- Closes one end of a crane resistor bank and carries it on the crane's frame.
- Datum: centre of the face toward the bank; x across, y up, z outward.
- Four rods pass at x ±129, y ±83 and end at z = 25. Each is insulated by a bush 30 mm across on either side; an 18 mm spigot, 6 mm long, passes through into a socket 4.5 mm deep.
- Two stays press on the inner face at x = 65 and -25, y = 0, each over a pin, 6 mm across and 10 mm long, that is welded on there. An earth stud is welded on at x = 135, y = 0.
- The frame's surface lies at y = -120. M12 bolts go down through it at x ±130, z = 20, with their heads above.
- Loads: 245 N downward; 125 N along z, acting at y = 0.
- Dry, dusty air. 3,000 a year.

The bolts stand at right angles to the rods, so the part needs an upright web and a foot. One folded sheet gives both: 2 mm DC01, laser cut, bent and powder coated.

- The web is 340 x 240 mm. A 125 N push at mid-height gives 15 N m at the bend, or 66 MPa if the whole 340 mm width shares it. Near the two bolts it is higher, so a jolt test has to confirm the thickness.
- At 2 mm thick, 4 mm of the spigot enters its socket, with 0.5 mm left at the end.
- The flanges turn outward and are 40 mm deep, so the rod ends stay 15 mm inside their edges.
- Slots of 14 x 16 mm give the M12 bolts play along the rods. They start 8 mm from the bend, so folding doesn't distort them.
- Both flanges have the slots, so the bare plate can go either way up into the stud welding fixture.
- The rod holes are 19 mm, which leaves room for the coating around the 18 mm spigots.
- Both bends have an inside radius of 2 mm, one thickness.

The model, in FreeCAD:

```python
"""End plate."""

import FreeCAD as App
import Part
from FreeCAD import Vector

HEIGHT = 645
PLATE_L, PLATE_W, PLATE_T = 340, 240, 2
FLANGE, PLATE_BEND_R, PLATE_CORNER_R = 40, 2, 1
MOUNT_X, MOUNT_Z = 260, 605
SLOT_W, SLOT_L = 14, 16  # for M12 bolts, heads inside: 15 of air to the rod washers (8 with a nut inside)
SLOT_EDGE = (HEIGHT - MOUNT_Z) / 2
BUSH_HOLE = 19
ROD_X, ROD_Y = 258, 166
RODS = [(x * ROD_X / 2, y * ROD_Y / 2) for y in (-1, 1) for x in (-1, 1)]


def bent_block(inset, radius):
    """Block with its two long edges toward the bank rounded, inset from the plate's outside."""
    block = Part.makeBox(PLATE_L, PLATE_W - 2 * inset, FLANGE - inset,
                         Vector(-PLATE_L / 2, -PLATE_W / 2 + inset, inset))
    bends = [e for e in block.Edges
             if abs(e.Length - PLATE_L) < 0.01 and abs(e.CenterOfMass.z - inset) < 0.01]
    return block.makeFillet(radius, bends)


def slot(x, z):
    """Slot through both flanges, longer along z."""
    r = SLOT_W / 2
    h = (SLOT_L - SLOT_W) / 2
    y = -PLATE_W
    a, b = Vector(x + r, y, z - h), Vector(x + r, y, z + h)
    c, d = Vector(x - r, y, z + h), Vector(x - r, y, z - h)
    outline = Part.Wire([
        Part.LineSegment(a, b).toShape(),
        Part.Arc(b, Vector(x, y, z + h + r), c).toShape(),
        Part.LineSegment(c, d).toShape(),
        Part.Arc(d, Vector(x, y, z - h - r), a).toShape(),
    ])
    return Part.Face(outline).extrude(Vector(0, 2 * PLATE_W, 0))


plate = bent_block(0, PLATE_BEND_R + PLATE_T).cut(bent_block(PLATE_T, PLATE_BEND_R))

corners = [e for e in plate.Edges
           if abs(e.Length - PLATE_T) < 0.01 and abs(e.CenterOfMass.z - FLANGE) < 0.01]
plate = plate.makeFillet(PLATE_CORNER_R, corners)

holes = [Part.makeCylinder(BUSH_HOLE / 2, 3 * PLATE_T, Vector(x, y, -PLATE_T)) for x, y in RODS]
slots = [slot(x, FLANGE - SLOT_EDGE) for x in (-MOUNT_X / 2, MOUNT_X / 2)]
plate = plate.cut(holes + slots)

result = plate
Part.show(result)
```
